A toy robot has a round barrel at each shoulder, and the flat front of each barrel shows an open screw hole. This part covers it as a coloured button.

- The barrel's front face is flat and 23 mm across.
- The hole is in its centre, 1.75 mm across, and free for 1.6 mm before the screw's tip.
- The chest bulges past the barrel. Its side is a curve of about 55 mm radius that comes within 6.6 mm of the hole's axis.
- The same part must fit the left and the right shoulder.
- Children will pick at the edge, so it should offer little to grip.
- Indoor use; 400,000 a year.

The chest decides the outline. A full disc of 21.6 mm would run into it, so I cut one side back to a hollow arc of 55 mm radius, 5.6 mm from the centre. The piece is symmetrical about the middle of that bite, so turning it makes it fit either shoulder.

It is moulded in green ABS, coloured right through, so there is no paint to chip. The front is a shallow dome, 3.4 mm high in the middle and only 0.7 mm at the round part of the rim, which leaves a fingernail little to lift there. Along the bite a plain cut would miss that need: it goes through the dome and would leave an upright edge up to 2.7 mm high, 2 mm too much, and the gap of about 1 mm to the chest lets a nail in. So that edge is bevelled at 45 degrees, down to 0.7 mm above the back; the bevel is about 2.5 mm wide in the middle of the bite and runs out at its ends. The back is flat and forms the parting face.

A peg of 1.77 mm diameter and 0.8 mm length sits lightly tight in the 1.75 mm hole and stops well short of the screw. It centres the disc, and cement on the flat back holds it.

CAD program (CadQuery, mm):

```python
"""Shoulder disc. The bite on its -x side clears the chest."""

import math
import cadquery as cq

PILOT = 1.85
DISC_RADIUS, DISC_RISE = 10.8, 3.4

r = DISC_RADIUS
rim = 0.7
half = math.atan((DISC_RISE - rim) / r)  # half the angle that the spherical cap spans from pole to rim
cap_radius = r / math.sin(2 * half)

disc = (
    cq.Workplane("XZ")
    .moveTo(0, -0.8)
    .lineTo(PILOT / 2 - 0.04, -0.8)
    .lineTo(PILOT / 2 - 0.04, 0)
    .lineTo(r, 0)
    .lineTo(r, rim)
    .threePointArc(
        (cap_radius * math.sin(half), DISC_RISE - cap_radius * (1 - math.cos(half))),
        (0, DISC_RISE),
    )
    .close()
    .revolve(360, (0, 0), (0, 1))
)

# The bite; above the height of the rim it widens at 45 degrees, which bevels the edge that a nail could lift
bite = (
    cq.Workplane("XZ", origin=(-5.6 - 55, 0, 0))
    .polyline([(0, -1), (55, -1), (55, rim), (59.3, 5), (0, 5)])
    .close()
    .revolve(360, (0, 0), (0, 1))
)

result = disc.cut(bite)
```
